The index finger of a three-digit prosthetic hand is one rigid piece that swings at its root and meets the thumb at its tip. It should look like a slightly bent human finger. Ten a year.

Datum: the pivot axis and the finger's middle plane, in the mid pose; angles go upward from straight ahead.
- Tip: centre 88 mm ahead of the pivot and 4 mm below it.
- Metal lever: a tab at 39.5°, 11 mm wide, ending 25.7 mm from the pivot. It lies 4.35 to 8.5 mm to the near side. Two M2 countersunk screws, 12 mm long, pass through it at 14.6 and 22.6 mm from the pivot.
- Lever disc and plain wheel rim: radius 11.25 mm, from 7 to 0.4 mm on the near side. The wheel's hub, radius 6.5 mm, goes on to 9 mm on the far side.
- Keep free for deck and gear teeth: everything within 22 mm of the pivot, except between 4° and 107°.
- Next finger: 22 mm away, equally wide.

Loads at the tip: 18 N grip, 30 N knock in any direction. Indoor use.

At ten a year a mould can't pay for this free-form shape, so I print it solid in ABS. The body is lofted through fifteen oval sections, from 19 x 22 mm at the root to 14.5 x 13 mm at the tip. At 19 mm wide it leaves 3 mm to the next finger. Creases, a sunk nail and faint wrinkles give it the look of a finger.

The root fills only the sector from 4° to 107°. A bore of 11.6 mm radius clears disc and wheel, behind a thin lip that hides the disc's edge.

Screws alone would work loose in plastic. The tab therefore lies in a pocket with 0.2 mm of play all round, for epoxy. The tab alone holds the finger, so the pocket must take a knock as a couple: 30 N up or down at the tip, 77 mm from the pocket's middle, gives 2.3 Nm. The long walls are 13 mm long and about 4 mm deep. Without help from floor and screws, the pressure at their ends is 2300 / (4 x 13² / 6) + 30 / (4 x 13), or about 21 MPa. Printed ABS yields at some 35 MPa, so the walls aren't crushed, by a factor of about 1.7. But a knock from above also bends the palm-side wall outward, and toward the pivot that is only some 2.5 mm thick. Half its length takes 2300 x 1.5 / 13, or 265 N, some 2 mm out from the floor: 265 x 2 / (6.5 x 2.5² / 6) is about 78 MPa. The walls alone therefore don't hold; they yield at about 1 Nm. The screws, 8 mm apart, must take the other 1.3 Nm, about 160 N each. That presses an insert's mouth into the ABS with 4 x 160 / (3 x 8), or about 27 MPa, which it bears by a factor of 1.3. The epoxy's grip on the floor is the only further reserve, so roughen the floor before bonding. Two 3 mm holes, 9 mm deep, take brass inserts for the screws.

The part in FreeCAD (millimetres):

```python
"""Index finger."""

import math
import FreeCAD as App
import Part
from FreeCAD import Vector

WHEEL_FACE = -6.65
FINGER_TAB = (39.5, 11)
TAB_END = 25.7
TAB_CORNER = 2.5
TAB_SCREWS = (14.6, 22.6)
LEVER_FACE = -4
DIGIT_OFFSET, DIGIT_BORE_R = 11, 11.6               # a digit's middle plane lies beyond its drive's axis
POCKET_PLAY = 0.2                                   # epoxy fills it, so that the pocket's walls and floor carry the torque
DIGIT_LIP_R, ROOT_REACH, TIP_R, HEEL_R = 11.1, 22, 1.5, 1
INSERT_D = 3
INSERT_HOLE_L = 9
INDEX_ROWS = [(-4, 2, 33, 19, 22, 4), (4.5, 7.5, 30, 19, 20.5, 3.6), (13.5, 12, 23, 19, 20, 3), (22.5, 14.5, 15, 19, 19.5, 2.6),
              (31.5, 16.5, 11, 18.5, 18, 2.4), (40, 18, 6, 18, 17, 2.4), (48, 19.5, 0, 18, 15.5, 2.4),
              (54, 19, -7, 17.5, 16, 2.4), (59.5, 17.5, -14, 17, 15.5, 2.4), (65, 16, -21, 16.5, 13.5, 2.4), (70.5, 14.5, -27, 16.5, 12.5, 2.4),
              (76, 11, -34, 16, 14, 2.4), (81, 7, -45, 15.5, 14, 2.4), (85.5, 2, -57, 15, 13.5, 2.6), (88.5, -4, -68, 14.5, 13, 3)]
FINGER_ROOT = (4, 107)
INDEX_NAIL = (90, 5.5, -56)
NAIL_L, NAIL_W, NAIL_CROWN_R = 15, 10, 11
FINGER_CREASES = (6, 10, 13)
FINGER_WRINKLES = [(10, 0.5, 0.15), (12, -3.5, 0.3), (12, -1.2, 0.3)]
WRINKLE_R, WRINKLE_ARC_R = 1, 11
FINGER_FACETS, FACET_DIP, FACET_DEPTH, FACET_R = (9, 12), 5, 0.3, 90      # rows at which a finger's flanks are flattened toward the palm side


def polar(r, angle):
    return r * math.cos(math.radians(angle)), r * math.sin(math.radians(angle))


SIDES = (-1, 1)


def rounded_box(length, depth, height, corner, radius):
    """A box whose four edges along y are rounded."""
    box = Part.makeBox(length, depth, height, corner)
    return box.makeFillet(radius, [e for e in box.Edges if e.BoundBox.YLength > depth / 2])


def across_digit(x, z, slope):
    """A placement square to a digit's middle line; its y points to the back of a finger."""
    c, s = polar(1, slope)
    return App.Placement(Vector(x, 0, z), App.Rotation(Vector(0, 1, 0), Vector(-s, 0, c), Vector(c, 0, s)))


def clamped_spline(points, start, end):
    """A cubic spline through points at the parameters 0, 1, 2..., with the given derivatives at its ends."""
    last = len(points) - 1
    poles = [points[0], points[0] + start / 3, *points[1:-1], points[-1] - end / 3, points[-1]]
    for _ in range(60):     # relax the inner poles until the curve meets the points
        for k in range(1, last):
            before, after = 1.5 if k == 1 else 1, 1.5 if k == last - 1 else 1
            poles[k + 1] = (points[k] * 6 - poles[k] * before - poles[k + 2] * after) / (6 - before - after)
    curve = Part.BSplineCurve()
    curve.buildFromPolesMultsKnots(poles, [4] + [1] * (last - 1) + [4], [float(k) for k in range(last + 1)], False, 3)
    return curve


def digit_section(x, z, slope, width, thickness, fullness):
    """A full oval, in two halves that meet on the back and on the palm side."""
    plane, edges = across_digit(x, z, slope), []
    for side in SIDES:
        rays = [polar(side, 22.5 * k - 90) for k in range(9)]
        reach = [(abs(c) ** fullness + abs(s) ** fullness) ** (-1 / fullness) for c, s in rays]
        points = [plane.multVec(Vector(c * k * width / 2, s * k * thickness / 2, 0)) for (c, s), k in zip(rays, reach)]
        tangent = Vector(0, side * width * math.pi / 16, 0)
        edges.append(clamped_spline(points, tangent, tangent * -1).toShape())
    return Part.Wire(edges)


def nail_hollow(nail, back):
    """What is taken off a fingertip to leave a crowned nail; back is 1 if it faces up, -1 if down."""
    hollow = rounded_box(NAIL_W, 8, NAIL_L, Vector(-NAIL_W / 2, -4, -NAIL_L / 2), 0.4 * NAIL_W)
    hollow = hollow.cut(Part.makeCylinder(NAIL_CROWN_R, 2 * NAIL_L, Vector(0, -back * NAIL_CROWN_R, -NAIL_L)))
    return hollow.transformed(across_digit(*nail).toMatrix())


def wrinkle_cutters(rows, wrinkles, back):
    """Rings that score the skin across the back of the knuckles."""
    rings = []
    for row, along, depth in wrinkles:
        x, z, slope, _, thickness, _ = rows[row]
        ring = Part.makeTorus(WRINKLE_ARC_R + WRINKLE_R, WRINKLE_R, Vector(0, back * (thickness / 2 - depth - WRINKLE_ARC_R), along))
        rings.append(ring.transformed(across_digit(x, z, slope).toMatrix()))
    return rings


def facet_places(x, z, slope, width, thickness, fullness):
    """On each flank, a place just under the skin whose x points outward."""
    power, (c, s) = fullness / (fullness - 1), polar(1, FACET_DIP)
    skin = ((c * width / 2) ** power + (s * thickness / 2) ** power) ** (1 / power)
    return [across_digit(x, z, slope)
            * App.Placement(Vector(0, 0, 0), App.Rotation(Vector(0, 0, 1), angle))
            * App.Placement(Vector(skin - FACET_DEPTH, 0, 0), App.Rotation())
            for angle in (-FACET_DIP, 180 + FACET_DIP)]


def flat_faces(shape):
    return [f for f in shape.Faces if isinstance(f.Surface, Part.Plane)]


rows = INDEX_ROWS
creases = FINGER_CREASES
wrinkles = FINGER_WRINKLES
facets = FINGER_FACETS
root = FINGER_ROOT
tab = FINGER_TAB
nail = INDEX_NAIL
back = 1

sections = [digit_section(*row) for row in rows]
disc_face = -(DIGIT_OFFSET + LEVER_FACE + POCKET_PLAY)
floor = -(DIGIT_OFFSET + WHEEL_FACE)
origin, y_axis = Vector(0, 0, 0), Vector(0, 1, 0)

digit = None
for first, last in zip((0, *creases), (*creases, len(rows))):      # one loft from crease to crease
    piece = Part.makeLoft(sections[first:last + 1], True, False, False, 8)
    digit = digit.fuse(piece) if digit else piece
tip = max(flat_faces(digit), key=lambda f: f.CenterOfMass.x)
digit = digit.makeFillet(TIP_R, tip.Edges)

# the root fills one sector round the pivot
corners = [(0, 0), polar(ROOT_REACH, root[1]), *[polar(ROOT_REACH, root[1] + (360 + root[0] - root[1]) * k / 6) for k in range(1, 7)], (0, 0)]
outline = Part.makePolygon([Vector(x, -15, z) for x, z in corners])
digit = digit.cut(Part.Face(outline).extrude(Vector(0, 30, 0)))
digit = digit.cut(Part.makeCylinder(DIGIT_LIP_R, 30, Vector(0, -15, 0), y_axis))
heel = min(flat_faces(digit), key=lambda f: f.CenterOfMass.x)
digit = digit.makeFillet(HEEL_R, [e for e in heel.Edges if isinstance(e.Curve, Part.BSplineCurve)])

# room for the lever's disc and the wheel, behind a lip
cutters = [Part.makeCylinder(DIGIT_BORE_R, 25, Vector(0, disc_face, 0), y_axis)]
width = tab[1] + 2 * POCKET_PLAY
pocket = rounded_box(TAB_END + POCKET_PLAY, 10, width, Vector(0, floor - 10, -width / 2), TAB_CORNER + POCKET_PLAY)
cutters.append(pocket.rotated(origin, y_axis, -tab[0]))
for x in TAB_SCREWS:
    hole = Part.makeCylinder(INSERT_D / 2, INSERT_HOLE_L, Vector(x, floor, 0), y_axis)
    cutters.append(hole.rotated(origin, y_axis, -tab[0]))
cutters.append(nail_hollow(nail, back))
cutters.extend(wrinkle_cutters(rows, wrinkles, back))
for row in facets:
    for place in facet_places(*rows[row]):
        cutters.append(Part.makeSphere(FACET_R, Vector(FACET_R, 0, 0)).transformed(place.toMatrix()))
for cutter in cutters:
    digit = digit.cut(cutter)

result = digit
Part.show(result)
```
